- Two of these hold an inner fluid tank above the floor of an outer one.
- Datum: x from the inner tank's middle, y from its centreline, z up from the outer tank's floor.
- Inner tank: underside at z 62.7, 300 long, sides at y ±160. Full, it weighs 47 kg.
- A cross beam ends against each leg at y ±154.5. It is 40 wide about x −93, from z 2.7 to 17.7, and brings up to 350 N down to the nearer leg.
- A 12 drain pipe comes down at x −130, y −136.
- Recovered fluid has to spread under the inner tank from both sides.
- Immersed in fluorinated fluid down to −20 °C; no rust, no closed pockets.
- 800 a year.

Each leg bears half the full tank, 230 N, plus 350 N from the cross beam. That is little, so the shape follows from welding and flow.

I fold a channel from 1.52 sheet in 304. Its web stands upright with the inner face at y 154.5, where the beam's end meets it. The 22 flanges turn inward, and give flat seams on both tank floors. Being open on one side, the channel traps no fluid and can be passivated throughout.

It is 240 long. At the rear it ends 4 short of the drain pipe.

Three 30 holes, 50 apart, let fluid through the web as well as round its ends. The rearmost hole ends 8 from the beam, so the loaded part stays whole. Through the holes the web keeps (240 − 90) x 1.52 = 228 mm², and 580 N gives 2.5 MPa. Laser cutting and two bends make it.

CAD program (CadQuery, mm):

```python
"""Tank leg, drawn for the -y side: y = 0 is the web's outer face, which stands at y -156 from the inner tank's centreline. The other leg is turned by 180 degrees about z."""

import cadquery as cq

T_TANK = 1.52
T_FRAME = 2.28
SUB_Z = (225, 620.4)
T_SUB = T_FRAME
MAIN_Z = (290, 562)
LEG_L = 240


def make_tank_leg():
    height = MAIN_Z[0] - SUB_Z[0] - T_SUB
    inside = (
        cq.Workplane("XY", origin=(0, T_TANK, T_TANK))
        .box(LEG_L, 22 - T_TANK, height - 2 * T_TANK, centered=(True, False, False))
        .faces("<Y").edges("|X").fillet(T_TANK)
    )
    holes = (
        cq.Workplane("XZ", origin=(0, 0, height / 2))
        .pushPoints([(x, 0) for x in range(-50, 51, 50)])
        .circle(30 / 2)
        .extrude(-T_TANK)
    )
    return (
        cq.Workplane("XY")
        .box(LEG_L, 22, height, centered=(True, False, False))
        .faces("<Y").edges("|X").fillet(2 * T_TANK)
        .cut(inside)
        .cut(holes)
    )


result = make_tank_leg()
```
